- Job: an insulating floor plate inside a small quadcopter's body. It carries two circuit boards on foam tape and stiffens the deck under it.
- Datum: body centreline, y aft from the rotor centre.
- Below: a flat 1.5 mm deck, to which it is fixed for good. The deck has openings centred at y = -38 (22 x 10.5 mm), y = -13 (20 wide, 26 long) and y = 22 (18 x 20 mm).
- On top: a power board 26 mm wide from y = -48 to -8, which may overhang the front by 5 mm; a flight board's case, taped over 26 x 36 mm centred at y = 13.
- Beside it: four screw heads of 3.8 mm at x ±16.3, y = -29.5 and 35.5, which must stay clear.
- Dry outdoor use; 3,000 a year.

The plate must insulate, lie flat and take glue, so it is routed from 1.5 mm phenolic laminate. Bonded to the deck it makes a 3 mm floor. Where both run, that is up to eight times as stiff in bending as 1.5 mm alone.

The screw heads set the width. Their inner edges are at x = 14.4, so the plate is 28 mm wide and clears them by 0.4 mm on each side. It runs from y = -45 to 50, under the whole taped area of the case; the power board overhangs its front by 3 mm.

Its openings follow the deck's, so that mass is saved in both layers: two 9.4 mm squares in front, an oval of 20 x 26 mm and a window of 16 x 20 mm. The foam tape covers nearly all of them. There are also four 2 mm holes at x ±9.

The part in build123d (millimetres):

```python
"""Battery plate."""

from build123d import *

SIDES = (1, -1)
PLATE = 1.5
SPARE_HOLE = 2
TRAY, TRAY_W = (-45, 50), 28
TRAY_PORT_Y, TRAY_OVAL_Y, TRAY_WINDOW_Y = -38, -13, 22
ARCH_ROWS = (-29.5, 35.5)

with BuildPart() as tray:
    with BuildSketch():
        with Locations((0, sum(TRAY) / 2)):
            RectangleRounded(TRAY_W, TRAY[1] - TRAY[0], 2)
        with Locations(*[(s * 5.6, TRAY_PORT_Y) for s in SIDES]):
            RectangleRounded(9.4, 9.4, 2, mode=Mode.SUBTRACT)
        with Locations((0, TRAY_OVAL_Y)):
            SlotOverall(26, 20, rotation=90, mode=Mode.SUBTRACT)
        with Locations((0, TRAY_WINDOW_Y)):
            RectangleRounded(16, 20, 2, mode=Mode.SUBTRACT)
    extrude(amount=PLATE)
    with Locations(*[(s * 9, y) for s in SIDES for y in (ARCH_ROWS[0], 46.5)]):
        Hole(SPARE_HOLE / 2)

result = tray.part
```
